A warm tube-and-wire condenser of about 1 kg hangs behind a freezer, and two of these parts, left and right, hold it and stop the cabinet being pushed hard against it by the room's wall. Measured from the cabinet's centreline, its back sheet and the ground, each is held by M4 screws at x = ±232, z = 345 and 755, whose seats stand 1 mm off the sheet; nine level tubes from z = 330 to 770 have their near side 23.2 from the sheet, and the wires on them reach out to 31.1. The wires end at x = ±181, the tubes turn at ±215, one riser stands at x = −255, and air must rise freely behind the sheet. The cabinet's depth allows 34.4 mm behind the sheet here; 4,000 a year.

One folded sheet can do both jobs. From the screw seat a web rises to an 18 mm flange that just touches the tubes, in the gap between wires and bends, where each of the nine can be spot welded. On the other side a leg stands 34.4 from the cabinet's back, 3.3 beyond the wires, so the room's wall meets the leg first.

The base between them is 62 wide. That puts the outer leg at x = 266, outside the riser, and leaves the screws at 232 open to a driver between bends and riser.

The stay is 460 long, so it spans all the tubes and spreads a push along its edge; upright, it also leaves the air's path open. Mild steel of 0.91 is laser cut and bent, welds readily to steel tube, and is dipped in black paint with the condenser. The section is the same from end to end, so one part turned round serves both sides.

CAD program (OpenSCAD, mm):

```openscad
// Condenser stay. Its outer leg meets the room's wall before the tube does.
// Drawn upright, as the one at +x: x = 0 is the web's inner face, 204 from the cabinet's centreline,
// y = 0 the screw seats, 1 off the back sheet, and z = 0 the middle, 550 above the ground.
// REAR, DEPTH and GRID_Y are measured from the front of the door.

$fn = 96;

SKIN = 0.61;
BOX_T = 0.91;
REAR = 595;
DEPTH = 630;
CONDENSER = [6.35, 0.7, 13];
GRID_Y = 622;
GRID_PITCH = 55;
GRID_ROWS = 9;
WIRE_L = (GRID_ROWS - 1) * GRID_PITCH + 20;
STAY_W = 62;
STAY_HOLE = 28;
STAY_PITCH = 410;
RIVET_HEAD = 1;
STAY_Y = REAR + SKIN + RIVET_HEAD;
CLEAR_4 = 4.5;
LIP = 18;

reach = GRID_Y - CONDENSER[0] / 2 - STAY_Y - BOX_T;
leg = DEPTH - STAY_Y;

// Bend radii
r_in = BOX_T;
r_out = r_in + BOX_T;

// Bend centres
lip_bend = [-r_in, reach - r_in];
inner_bend = [r_out, r_out];
outer_bend = [STAY_W - r_out, r_out];

function arc(centre, r, from, to, steps = $fn / 4) =
    [for (i = [0:steps])
        let (a = from + (to - from) * i / steps)
        centre + r * [cos(a), sin(a)]];

module section() {
    polygon(concat(
        [[-LIP, reach]],
        arc(lip_bend, r_in, 90, 0),
        arc(inner_bend, r_out, 180, 270),
        arc(outer_bend, r_out, 270, 360),
        [[STAY_W, leg], [STAY_W - BOX_T, leg]],
        arc(outer_bend, r_in, 360, 270),
        arc(inner_bend, r_in, 270, 180),
        arc(lip_bend, r_out, 0, 90),
        [[-LIP, reach + BOX_T]]
    ));
}

module stay() {
    difference() {
        linear_extrude(height = WIRE_L, center = true)
            section();

        for (s = [-1, 1])
            translate([STAY_HOLE, 0, s * STAY_PITCH / 2])
                rotate([90, 0, 0])
                    cylinder(d = CLEAR_4, h = 4 * BOX_T, center = true);
    }
}

stay();
```
